Between a vitrified grinding wheel and each of the two steel flanges that clamp it, a bench grinder needs a soft layer that spreads the pressure. The wheel is 152 mm across with a 12.7 mm bore and a rough face, the arbor is 12.66 mm, and each flange presses with a flat ring from 36 to 52 mm in diameter, with up to 7.9 kN from the nut. With two wheels to a grinder, 80,000 are needed a year, and users handle them at each wheel change.

A vitrified wheel is brittle, and steel pressed straight onto its grains would load a few high spots. Card, 0.5 mm thick, gives way at those spots and evens out the pressure: 7.9 kN on a ring of 1,106 mm² is about 7 MPa.

The outside is 56 mm, 2 mm beyond the flange all round. The 13 mm bore slips over the 12.66 mm arbor with 0.17 mm of play a side, so even a blotter that sits off centre still covers the whole flange.

It is a plain ring with no top or bottom, so it can't be fitted the wrong way round. A steel-rule die cuts bore and rim in one stroke, which keeps a piece needed 80,000 times a year very cheap.

CAD program (CadQuery, mm):

```python
"""Blotter."""

import cadquery as cq

BLOTTER_D, BLOTTER_BORE, BLOTTER_T = 56, 13, 0.5

result = (
    cq.Workplane("XY")
    .circle(BLOTTER_D / 2)
    .circle(BLOTTER_BORE / 2)
    .extrude(BLOTTER_T)
)
```
